The steered wheel of a floor sweeper takes its cables up through its swivel, so something solid must end the steering at 92° to each side before they wind up. This part does that from a 6 mm steel deck whose underside lies 46 mm above the top of the wheel fork's crown, an 8 mm plate with two horns that strike the part 76 mm from the swivel axis, while the rest of the fork sweeps a circle of 64 mm radius at that height. The steering drive's peak of 50 Nm at the swivel arrives as a blow of 660 N, in dusty indoor air, and 100 machines a year need one each.

A plain round pin is enough, because the horns can meet it from either side and it needs no alignment. It reaches from the crown's underside, past the 46 mm gap and through the deck: 8 + 46 + 6 = 60 mm. It goes into a hole in the deck, ends flush with the top and is welded there.

The horn pushes 50 mm below the deck, so the pin bends with 660 N x 50 mm = 33 Nm. At 16 mm diameter the modulus is 402 mm³ and the stress 82 MPa, well inside S235. Its inner side stands 68 mm from the swivel axis, 4 mm clear of the turning fork. Sawn bar needs no machining, and it is coated with the frame.

The part in CadQuery (millimetres):

```python
"""Steering stop. Its origin is the middle of its lower end, level with the underside of the fork's crown; z points up to the deck. STEER_DECK and FORK_TOP are heights above the floor."""

import cadquery as cq

STEER_DECK = 266
STEER_DECK_T = 6
FORK_TOP = 220
CROWN_T = 8
STEER_STOP_D = 16

STEER_STOP_LENGTH = STEER_DECK + STEER_DECK_T - FORK_TOP + CROWN_T

result = cq.Workplane("XY").circle(STEER_STOP_D / 2).extrude(STEER_STOP_LENGTH)
```
